Inside a servo motor's housing, this disc holds the rear bearing, the brake and the encoder. Its front face is the datum, and x points to the housing's flat top.

- Housing: 55 mm bore, a shoulder in front and a snap ring behind, 12.1 mm apart. A radial M4 screw comes in along x, 6 mm behind the datum.
- Bearing: 28 outside, 8 wide, its front 0.5 behind the datum. It must float, pushed forward by a wave washer 1.4 high at 40 N.
- Shaft behind the bearing: 12 mm.
- Brake, in front: three M3 threads on a 43 mm circle, at 60°, 180° and 300°. Torque 3 N m.
- Encoder, behind: two M3 screws on the same circle, at 90° and 270°.
- End cover: two M4 screws at (-18, ±13).
- Up to 100 °C. 600 a year.

The rim and the bearing's pocket must run true to each other, so I turn both in one chucking from 6061 bar. At 12 mm thick the disc fits between shoulder and snap ring with 0.1 mm of play, and the wave washer keeps it against the ring.

The pocket is 28 mm across and 9.9 mm deep: 0.5 for the bearing's set-back, 8 for the bearing and 1.4 for the washer. A web of 2.1 mm is left to back the washer, with a 16 mm hole for the shaft.

The brake's screws pass through 3.4 mm holes from behind. Encoder and cover screw into threads that run right through.

A snap ring can't stop the disc from turning, so the radial M4 screw does. It takes 3 / 0.0275 = 109 N from the brake. Its hole ends 4 mm short of the bearing's pocket.

CAD program (FreeCAD, mm):

```python
"""Rear shield."""

import math

import FreeCAD as App
import Part
from FreeCAD import Vector

SHIELD_D = 55
SHIELD_T = 12
SHIELD_BORE = 16
SHIELD_THREAD = 8
PRELOAD_H = 1.4
REAR_BEARING_SINK = 0.5  # in the shield: room for the outer ring to float toward the brake
REAR_BEARING = (12, 28, 8)
SHIELD_PCD = 43
BRAKE_CLOCK = 60
COVER_SCREWS_AT = (-18, 13)
LEAD_IN = 0.5
SLIP = 0.04
PITCH = {3: 0.5, 4: 0.7, 5: 0.8, 6: 1, 10: 1.5, 16: 2}
CLEARANCE = {3: 3.4, 4: 4.5, 5: 5.5, 6: 6.6}


def pairs(*places):
    """Each place and its mirror image across the x axis."""
    return [(x, side * y) for x, y in places for side in (1, -1)]


def polar(radius, count, start):
    """Evenly spaced places on a circle, the first at the start angle."""
    angles = [math.radians(start + i * 360 / count) for i in range(count)]
    return [(radius * math.cos(a), radius * math.sin(a)) for a in angles]


def half_section(*points):
    """The half section of a round piece through (diameter, z)."""
    corners = [Vector(d / 2, 0, z) for d, z in points]
    return Part.Face(Part.makePolygon(corners + corners[:1]))


def through_hole(d, x, y):
    return Part.makeCylinder(d / 2, SHIELD_T + 2, Vector(x, y, -1))


def blind_hole(d, depth):
    return Part.makeCylinder(d / 2, depth, Vector(0, 0, 0), Vector(0, 0, -1))


def tapped_hole(d, depth):
    """A blind thread, with its core drilled two pitches deeper."""
    return blind_hole(d, depth).fuse(blind_hole(d - PITCH[d], depth + 2 * PITCH[d]))


def shield_section():
    seat = REAR_BEARING_SINK + REAR_BEARING[2] + PRELOAD_H
    rim = SHIELD_D - SLIP
    return half_section(
        (REAR_BEARING[1], LEAD_IN),
        (REAR_BEARING[1] + 2 * LEAD_IN, 0),
        (rim - 2 * LEAD_IN, 0),
        (rim, LEAD_IN),
        (rim, SHIELD_T - 0.4),
        (rim - 2 * 0.4, SHIELD_T),
        (SHIELD_BORE, SHIELD_T),
        (SHIELD_BORE, seat),
        (REAR_BEARING[1], seat),
    )


shield = shield_section().revolve(Vector(0, 0, 0), Vector(0, 0, 1), 360)

holes = [through_hole(CLEARANCE[3], x, y) for x, y in polar(SHIELD_PCD / 2, 3, BRAKE_CLOCK)]  # brake
holes += [through_hole(3, x, y) for x, y in polar(SHIELD_PCD / 2, 2, 90)]  # encoder, M3
holes += [through_hole(4, x, y) for x, y in pairs(COVER_SCREWS_AT)]  # end cover, M4

side_hole = tapped_hole(4, SHIELD_THREAD)
side_hole.Placement = App.Placement(Vector(SHIELD_D / 2, 0, SHIELD_T / 2), App.Rotation(Vector(0, 1, 0), 90))
holes.append(side_hole)

result = shield.cut(holes)
Part.show(result)
```
